This right half of a 24 × 64 × 52 mm plug-in surge module, pulled by hand with up to 50 N, is needed 60,000 times a year for indoor use. With x right from the split, y back from the face and z up from mid-height, it receives the left half's 0.95 × 1.2 mm tongue with its 0.4 mm weld ridge, bears on 1.21 mm terminals centred on the split, holds an inner frame with its face at x -0.605 and, on this face at y 12.6, z 4.5 to 9.6, the 0.3 mm root of a status contact, holds a 1.6 mm lamp board at y 6.2 with lamps at z ±19.8, and guides a slider, y 13.5 to 44.2, 12 mm up from z -28 on two 5 mm springs at y 21.7 and 40.3. Ahead of 14 mm blades at z -17.5 and 13 and a 12.6 mm blade at z 25, a key must push a shutter to x 5.4 through an opening at x -1 to 5.8, z ±3.5, into a 20.6 mm deep well, yet not enter inverted; arc gas leaves rightward.

One moulding can enclose the live parts, guide the slider and carry the key. I use flame-retardant polycarbonate, which insulates and can be welded to the other half by ultrasound. Walls are 2 mm with 0.6° of draft, but thicken to 4 mm at the grip rim, where the surface may sink.

A groove 1.05 mm wide and 1.2 mm deep follows the seam and takes the tongue. Ribs reach from the side wall to the terminals and hold them against the left half with 0.1 mm of play.

Two ribs 31.1 mm apart guide the 30.7 mm slider with 0.2 mm of play at each end. Cradles 5.4 mm wide hold its springs, and further ribs stop it after 12 mm. Three slots, 1.5 mm wide, let gas out but no finger in.

The key reaches its full 5.4 mm width 15.1 mm behind the back. That is 1.1 mm ahead of the blades, so the shutter is open first. Its tip, at 20.3 mm, clears the well's end by 0.3 mm. The key lies wholly right of the split, so an inverted module brings it to x -5.4 to 0, where the opening takes only the 1 mm wide tip. The opening flares by 1.2 mm toward the module, so the ramp stops on its edge with the tip 1.4 mm in and the blades still about 5 mm short of it.

A rim 0.5 mm proud near the face gives the fingers a hold.

The part in build123d (millimetres):

```python
"""Right shell."""

from build123d import *

T, R = 1.21, 1.2  # defaults of bent(); they set no size of this part
MOD_W, MOD_H, MOD_R = 24, 64, 4.5
MOD_L = 52
FACE_W, FACE_H, GRIP_Y, GRIP_OUT = 22.4, 61, (1.8, 4.3), 0.5
LAMP_Z, LAMP_D = 19.8, 3.3
WALL, RIB, DRAFT, PLAY = 2, 1.4, 0.6, 0.2
SEAM_W = 0.95
SEAM_H = 1.2
VENT_Y, VENT_Z, VENT_W, VENT_PITCH = (32, 38.5), -10.5, 1.5, 3.5  # three slots that lead gas out
BRASS = 1.21
BED = -BRASS / 2  # face of the inner frame: the terminals lie on it and the slider runs on it
LINE, NEUTRAL, SENSE = BLADES = -17.5, 13, 25  # z
BLADE_W = 8
BLADE_L = 14
NECK = 0.8
STRIP_Y = 11
STATUS_TAILS = (5.3, 8.8)
PCB, LAMP_BOARD_Y = 1.6, 6.2
CARRIER_Z = (6, 14.6)  # brass strip that the middle rib bears on
TRIP_Y = 31  # middle between the slider's springs
FUSE_T = 0.3
STATUS_ROOT = 3.7
SLIDER_Z = -28
SLIDER_TRAVEL = 12
CUP_Y, CUP_D, CUP_L, CUP_WALL, WING_Y = 9.3, 7.8, 11, 1.2, 13.5
CUP_X = BED + PLAY / 2 + CUP_D / 2
FRONT_RIB, MIDDLE_RIB, REAR_RIB = WING_Y - PLAY - RIB / 2, 22, TRIP_Y + CUP_Y + CUP_D / 2 + PLAY + RIB / 2
KEY_W, KEY_T, KEY_TIP, KEY_RAMP, KEY_TAPER = 5.4, 6, 1, 5.2, 2  # the key opens the shutter before the blades arrive
SHUTTER_LEAD = 0.9
SLIDER_SPRING = (5, 0.4, SLIDER_Z + CUP_L - CUP_WALL + MOD_H / 2 - WALL)
CUT = Mode.SUBTRACT
SIDES = (-1, 1)


def span(size, middle=0):
    return middle - size / 2, middle + size / 2


def rect(u, v, r=0):
    return [(u[0], v[0], r), (u[1], v[0], r), (u[1], v[1], r), (u[0], v[1], r)]


def bent(path, t=T, r=R):
    """Section of a strip that is bent along this middle line."""
    points = [Vector(p) for p in path]
    ways = [(b - a).normalized() for a, b in zip(points, points[1:])]
    left, right = [], []
    for p, a, b in zip(points, ways[:1] + ways, ways + ways[-1:]):
        out = Vector(0, 0, 1).cross(a + b) * (t / 2 / (1 + a.dot(b)))
        radii = (0, 0) if a is b else (r, r + t) if a.cross(b).Z > 0 else (r + t, r)
        left.append(((p + out).X, (p + out).Y, radii[0]))
        right.append(((p - out).X, (p - out).Y, radii[1]))
    return right + left[::-1]


def plane(axis, at):
    """Sketch plane square to an axis. X: (y, z); Y: (x, z); Z: (x, y)."""
    return {"X": Plane.YZ.offset(at), "Y": Plane.XZ.offset(-at), "Z": Plane.XY.offset(at)}[axis]


def pad(axis, reach, corners, draft=0, mode=Mode.ADD):
    """Sketches corners (u, v, radius) and extrudes them from one level on the axis to another."""
    start, end = (plane(axis, at) for at in reach)
    with BuildSketch(start) as sketch:
        Polygon(*[c[:2] for c in corners], align=None)
        for u, v, *r in corners:
            if any(r):
                fillet(sketch.vertices().sort_by_distance((u, v))[0], r[0])
    way = end.origin - start.origin
    solid = Solid.extrude(sketch.sketch.face(), way)
    if draft:
        flanks = solid.faces().filter_by(start, reverse=True)
        solid = solid.draft(flanks, Plane(start.origin, z_dir=way), draft)
    add(solid, mode=mode)
    return solid


def rounds(axis, reach, places, d, draft=0, mode=Mode.ADD):
    """Round bosses or holes, from one level on the axis to another."""
    start, end = (plane(axis, at) for at in reach)
    way = end.origin - start.origin
    with BuildSketch(*[Plane(start.from_local_coords(p), z_dir=way) for p in places]) as sketch:
        Circle(d / 2)
    extrude(sketch.sketch, way.length, taper=draft, mode=mode)


def case(side, w, h, y, r, mode=Mode.ADD):
    """Half of a round-cornered case, drafted from the seam."""
    half = pad("X", (0, side * w / 2), rect(y, span(h)), DRAFT, Mode.PRIVATE)
    flank = half.faces().sort_by(Axis.X)[-1 if side > 0 else 0]
    add(half.fillet(r, flank.edges().filter_by(Axis.Y)), mode=mode)


def hull(side):
    """Outside of a shell half: face, grip rim and body."""
    case(side, FACE_W, FACE_H, (0, GRIP_Y[1]), MOD_R - 1)
    case(side, MOD_W + 2 * GRIP_OUT, MOD_H + 2 * GRIP_OUT, GRIP_Y, MOD_R + GRIP_OUT)
    case(side, MOD_W, MOD_H, (GRIP_Y[0], MOD_L), MOD_R)


SEAM_SIDE = [(y, z / 2 - WALL + SEAM_W / 2) for y, z in (
    (WALL - SEAM_W / 2, FACE_H), (LAMP_BOARD_Y - 0.15 - SEAM_W / 2, FACE_H),
    (LAMP_BOARD_Y - 0.15 - SEAM_W / 2, MOD_H), (MOD_L - WALL + SEAM_W / 2, MOD_H))]
SEAM = [(SEAM_SIDE[-1][0], LINE - 1), *[(y, -z) for y, z in SEAM_SIDE[::-1]], *SEAM_SIDE, (SEAM_SIDE[-1][0], LINE + 1)]


def shell(side):
    """What both halves share: walls, board groove and the ribs that hold the terminals."""
    inner, height = side * (MOD_W / 2 - WALL), MOD_H - 2 * WALL
    hull(side)
    case(side, FACE_W - 2 * WALL, FACE_H - 2 * WALL, (WALL, STRIP_Y), MOD_R - 1 - WALL, CUT)
    case(side, MOD_W - 2 * WALL, height, (LAMP_BOARD_Y - 0.15, MOD_L - WALL), MOD_R - WALL, CUT)
    pad("X", (inner, inner - side * 1.5), rect(span(RIB, LAMP_BOARD_Y + PCB + PLAY + RIB / 2), span(48)), DRAFT)
    low, high = span(height + 1)
    for y, z in ((FRONT_RIB, low), (MIDDLE_RIB, CARRIER_Z[0]), (REAR_RIB, low)):
        pad("X", (inner, side * BRASS / 2 - PLAY / 2 * (side < 0)), rect(span(RIB, y), (z, high)), DRAFT)


def ports(to):
    """Lamp ports and blade slots; they run out through the seam as far as x = to."""
    rounds("Y", (-1, WALL + 1), [(0, s * LAMP_Z) for s in SIDES], LAMP_D, mode=CUT)
    for z in BLADES:
        pad("X", (-(BRASS + PLAY) / 2, to), rect((MOD_L - WALL - 1, MOD_L), span(BLADE_W - 2 * NECK + PLAY, z)), mode=CUT)


inner, stop, end = MOD_W / 2 - WALL, SLIDER_Z + CUP_L + SLIDER_TRAVEL, MOD_L + BLADE_L + SHUTTER_LEAD + PLAY
floor, gap, tip = WALL - MOD_H / 2, SLIDER_SPRING[0] + 2 * PLAY, end + KEY_RAMP
with BuildPart() as half:
    shell(1)
    for s in SIDES:
        y, across = TRIP_Y + s * CUP_Y, span(CUP_D + 1.4, TRIP_Y + s * CUP_Y)
        pad("X", (inner, CUP_X + CUP_D / 2 + PLAY), rect(span(RIB, y), (SLIDER_Z - 1, stop + 1)), DRAFT)  # slider rail
        pad("X", (inner, CUP_X - 1), rect(span(CUP_D, y + s * 0.7), (stop, stop + RIB)), DRAFT)  # slider stop
        pad("X", (inner, CUP_X - 1.5), rect(across, (floor - 0.5, SLIDER_Z - 0.5)), DRAFT)  # spring cradle
        pad("X", (0, CUP_X + gap / 2), rect(span(gap, y), (floor, SLIDER_Z)), DRAFT, CUT)
        pad("X", (inner, SEAM_H), rect((REAR_RIB, MOD_L - 1), span(RIB, s * (KEY_T - RIB) / 2)), DRAFT)  # gusset behind the key
    for y in (FRONT_RIB, REAR_RIB):  # these guide the slider and hold the frame
        pad("X", (inner, BED), rect(span(RIB, y), (floor + 1, STATUS_ROOT)), DRAFT)
    pad("X", (inner, BED + FUSE_T), rect(span(RIB, FRONT_RIB), (0, STATUS_TAILS[1])), DRAFT)  # holds the status contact's root
    pad("X", (0, KEY_W), rect((MOD_L - 1, tip), span(KEY_T)), DRAFT)  # key
    pad("Z", span(KEY_T), [(KEY_W, end), (KEY_W, tip), (KEY_TIP, tip)], mode=CUT)
    for s in SIDES:
        taper = [(end - KEY_RAMP, KEY_TAPER), (tip, KEY_TAPER), (tip, -KEY_TAPER)]  # it finds its way in from a tilted start
        pad("X", (0, KEY_W), [(y, s * (KEY_T / 2 + z)) for y, z in taper], -DRAFT, CUT)
    pad("X", (0, KEY_W - WALL), rect((MOD_L + WALL, end), span(KEY_T - 2 * WALL)), 1, CUT)
    pad("X", (0, SEAM_H), [c[:2] for c in bent(SEAM, SEAM_W + PLAY / 2)], mode=CUT)  # groove for the tongue
    for n in (-1, 0, 1):
        pad("X", (inner, MOD_W / 2), rect(VENT_Y, span(VENT_W, VENT_Z + n * VENT_PITCH), 0.5), DRAFT, CUT)
    ports((BRASS + PLAY) / 2)

result = half.part
```
